Squeezed by a hand about 85 mm wide, this part closes the jaw of a tying tool by working on two fixed rollers, 7 mm across and 2 mm wide, just outside a frame 18.3 mm wide. It turns 32.9 degrees on a 3.85 mm pin in an arm 15 mm wide; from that pin, along the arm's axes (x rearward, z up), the rollers lie at x -12.4, z -56.2 with the jaw open, where it must stop, and at x -24.6, z -23.2 shut. A spring runs from the pin to an anchor on the frame, which with the jaw shut stands just below the edges of the handle's walls at x 54 to 65, its top at z -6; the skinned edges must clear it. The jaw should close fast first and forcefully at the end, and an optional M3 screw must be able to limit the opening against the arm's back. At the worst squeeze, 150 N, each roller takes 300 N; a soft skin covers the handle later, and 60,000 a year are wanted.

The rollers straddle the frame, so the lever is a channel with a leg on each side. It is 22 mm wide in 1.5 mm sheet, and 19 mm inside clears the frame by 0.35 mm a side. Round the pin, 1.9 mm deep dishes bring the walls to within 0.1 mm of the arm.

Each leg's edge has a straight run for fast closing, then a shoulder for force, and a hook at its end that stops the opening. With the jaw shut, 300 N under a roller on a flat 1.5 mm edge gives 0.418 x √(300 x 210,000 / (1.5 x 3.5)) = 1,450 MPa. Soft steel would dent, so the lever is C45, stamped soft in a progressive die, hardened to 40 HRC and nickel plated.

A tab bent up from the web has a drawn collar tapped M3 for the stop screw. Two 4 mm holes in the handle let the skin's plastic flow through and lock.

The model, in CadQuery:

```python
"""Lever, from its pin's axis with x along the handle, which rises LEVER_RISE degrees from the arm's x axis with the jaw open.

ROLLER and LEVER_AT are measured from the arm's own pivot on the frame, along the frame's and the arm's axes.
"""

from math import cos, radians, sin
import cadquery as cq

OPEN = 24
LEVER_RISE = 31
ROLLER = (-76.5, -12.7)
ROLLER_D = 7
PIVOT_D = 4
LEVER_AT = (-52.3, 13.5)
LEVER_T, LEVER_R, LEVER_W, LEVER_TOP, WEB_X = 1.5, 2.3, 22, 4.8, (15.5, 108)
DISH_D, DISH_H, EYE_R = 8.6, 1.9, 7.5
TAB_X, TAB_TOP, TAB_NECK, TAB_W, TAB_HOLE_Z, TAB_COLLAR = 12, 38, 7, 19, 28.5, 1.2
SKIN, GRIP_X, GRIP_KEYS = 1.1, 21.5, (80, 100)
HANDLE_Z, RELIEF_X, RELIEF_Z = -3.2, (52, 68), -1.8  # the steel's edge inside the grip, and room for the spring's anchor


def turned(points, angle, origin=(0, 0)):
    """The points turned anticlockwise and moved to the origin."""
    c, s = cos(radians(angle)), sin(radians(angle))
    return [(origin[0] + x * c - z * s, origin[1] + x * s + z * c, *r) for x, z, *r in points]


def mirrored(points):
    return points + [(-x, *rest) for x, *rest in reversed(points)]


def outline(points):
    """Sketches a polygon; a third number rounds that corner."""
    shape = cq.Sketch().polygon([p[:2] for p in points + points[:1]])
    for x, z, radius in (p for p in points if len(p) == 3):
        shape = shape.reset().vertices(cq.selectors.NearestToPointSelector((x, z, 0))).fillet(radius)
    return shape.reset()


def leg():
    """A leg of the lever, upright as it stands when open: straight cam, shoulder and hook."""
    x, z = turned([ROLLER], OPEN, (-LEVER_AT[0], -LEVER_AT[1]))[0]
    r, seat = ROLLER_D / 2, ROLLER_D / 2 + 0.1
    return [(-3.4, -9.5, 8), (-3, -34.5, r), (x + r, -37, 1.5), (x + seat, z - r, seat), (x - 1.75, z - r, seat), (x - 6.2, z + 1.8, 0.8),
            (x - 9.3, z + 0.4, 0.8), (x - 5.6, z - 7.4, 7), (x + 5.6, z - 7.4, 7), (2.8, -42.7, 30), (11.5, -20, 60)]


bend, under = LEVER_TOP - LEVER_T - LEVER_R, LEVER_TOP - LEVER_T
outer_r = LEVER_R + LEVER_T
flat = TAB_W / 2 - LEVER_T - LEVER_R
back, front = TAB_X - LEVER_T / 2, TAB_X + LEVER_T / 2  # the tab's faces

relief = [(WEB_X[0], bend), (WEB_X[0], bend - 1.3, 1.2), (WEB_X[0] - 2.5, bend - 1.3, 1.2), (WEB_X[0] - 2.5, 5.2, 0.8)]  # bend relief
handle = [(GRIP_X, -9.2, 3), (26, HANDLE_Z, 6), (RELIEF_X[0] - 12, HANDLE_Z, 20), (RELIEF_X[0] - 2, RELIEF_Z + SKIN, 20),
          (WEB_X[1] - 11, RELIEF_Z + SKIN, 20), (WEB_X[1], 0.2, 0.5), (WEB_X[1], bend)]  # inside the grip
side = (
    cq.Workplane("XZ", origin=(0, LEVER_W / 2, 0))
    .placeSketch(outline(relief + [(1.4, EYE_R - 0.15), (-EYE_R + 0.1, -1)] + turned(leg(), -LEVER_RISE) + handle))
    .extrude(LEVER_T)
    .union(cq.Workplane("XZ", origin=(0, LEVER_W / 2, 0)).circle(EYE_R).extrude(LEVER_T))
)
lever = side.union(side.translate((0, LEVER_T - LEVER_W, 0)))

channel = (
    cq.Workplane("YZ", origin=(WEB_X[0], 0, 0))
    .placeSketch(outline(mirrored([
        (LEVER_W / 2 - LEVER_T, under, LEVER_R), (LEVER_W / 2 - LEVER_T, bend - 0.3),
        (LEVER_W / 2, bend - 0.3), (LEVER_W / 2, LEVER_TOP, outer_r),
    ])))
    .extrude(WEB_X[1] - WEB_X[0])
)
lever = lever.union(channel)

# tab with a thread for an optional screw that limits the opening
neck = (
    cq.Workplane("XZ")
    .placeSketch(outline([
        (WEB_X[0], under), (back, under, outer_r), (back, TAB_TOP),
        (front, TAB_TOP), (front, LEVER_TOP, LEVER_R), (WEB_X[0], LEVER_TOP),
    ]))
    .extrude(TAB_NECK / 2, both=True)
)
tab = (
    cq.Workplane("YZ", origin=(TAB_X, 0, 0))
    .polyline(mirrored([(TAB_NECK / 2, 19), (flat, 30), (flat, TAB_TOP)]))
    .close()
    .extrude(LEVER_T / 2, both=True)
)
# its ears
ears = (
    cq.Workplane("XY", origin=(0, 0, TAB_TOP))
    .placeSketch(outline([
        (TAB_X - 5, -TAB_W / 2), (front, -TAB_W / 2, outer_r), (front, TAB_W / 2, outer_r), (TAB_X - 5, TAB_W / 2),
        (TAB_X - 5, TAB_W / 2 - LEVER_T), (back, TAB_W / 2 - LEVER_T, LEVER_R),
        (back, -TAB_W / 2 + LEVER_T, LEVER_R), (TAB_X - 5, -TAB_W / 2 + LEVER_T),
    ]))
    .extrude(-5.5)
)
lever = (
    lever.union(neck).union(tab).union(ears)
    .edges("|Y")
    .edges(cq.selectors.BoxSelector((TAB_X - 5.1, -TAB_W, 30), (TAB_X - 4.9, TAB_W, 40)))
    .fillet(1.9)
)

# a drawn and tapped collar
collar = cq.Workplane("YZ", origin=(front, 0, TAB_HOLE_Z))
lever = lever.union(collar.circle((3 + LEVER_T) / 2).extrude(-(TAB_COLLAR + LEVER_T)))
lever = lever.cut(
    cq.Workplane("YZ", origin=(front, 0, TAB_HOLE_Z)).circle(3 / 2).extrude(-(TAB_COLLAR + LEVER_T))
)

for way in (1, -1):  # dishes that bear on the arm
    inward = cq.Vector(0, -way, 0)
    dish = cq.Solid.makeCone(
        DISH_D / 2 + DISH_H, DISH_D / 2, DISH_H, cq.Vector(0, way * (LEVER_W / 2 - LEVER_T), 0), inward
    )
    hollow = cq.Solid.makeCone(
        DISH_D / 2 + DISH_H, DISH_D / 2, DISH_H, cq.Vector(0, way * LEVER_W / 2, 0), inward
    )
    lever = lever.union(cq.Workplane(obj=dish)).cut(cq.Workplane(obj=hollow))

lever = lever.cut(cq.Workplane("XZ").circle(PIVOT_D / 2).extrude(20, both=True))

# the grip flows through these holes
lever = lever.cut(
    cq.Workplane("XY", origin=(0, 0, LEVER_TOP))
    .pushPoints([(x, 0) for x in GRIP_KEYS])
    .circle(2)
    .extrude(-LEVER_T)
)

result = lever
```
